A printed keypad film, 54×157 mm with R6 corners, has to be fixed onto the plastic top of a lab power supply, and we need the layer that goes between. Wet gloves and buffer drips are normal, so no liquid may get past it.

Measured from the keypad's centre, in mm: the film has an open window 41×15 at (0, 58.5) over a display, and 3 mm holes at (-14, 46.5), (0, 46.5), (14, 46.5) and (0, -41) over lamps. All of these must be closed but stay readable. The film itself is closed over its keys: three of 13×14.5 at (-14, 23.5), (0, 23.5) and (14, 23.5), and one of 42.5×16 at (0, -55). Switch plungers push up under the small keys. A rigid cap, 39.9×13.4 with R2.5 corners, moves under the long one. Keep the layer below 0.3 mm. Yearly need: 5,000.

Clear polyester film, 0.2 mm thick, does two jobs at once: it bonds the keypad down all over and glazes the openings that the keypad leaves. It carries adhesive on both faces, left off at the windows so that they stay clear.

The outline matches the keypad, so the bond runs to the edge all round. The layer is cut away only under the four keys, where the keypad itself is closed; display and lamps therefore need no panes of their own. Each opening is 2 mm smaller than its key in both directions, so the flat film round a key is bonded right up to the key's edge, with 1 mm to spare. The long one is 40.5 x 14 mm and clears the cap by 0.3 mm all round. That sets the limit for placing: a layer more than 0.3 mm off rubs on the cap.

Die cutting makes outline and openings in one stroke. The R2.5 corners suit a bent steel rule.

The part in CadQuery (millimetres):

```python
"""Keypad backing. Clear film, bonded all over between keypad and shell. It is open only under the keys, where the keypad is closed."""

import cadquery as cq

PANEL_W = 54
PANEL_L = 157
PANEL_R = 6
KEY_R = 2.5
KEY_PITCH = 14
BACKING = 0.2
KEYS = [(i * KEY_PITCH, 23.5, 13, 14.5) for i in (-1, 0, 1)] + [(0, -55, 42.5, 16)]  # set, minus, plus, run
KEY_HOLES = [(x, y, w - 2, l - 2) for x, y, w, l in KEYS]


def rounded_plate(w, l, r):
    return cq.Workplane("XY").rect(w, l).extrude(BACKING).edges("|Z").fillet(r)


backing = rounded_plate(PANEL_W, PANEL_L, PANEL_R)
for x, y, w, l in KEY_HOLES:
    backing = backing.cut(rounded_plate(w, l, KEY_R).translate((x, y, 0)))

result = backing
```
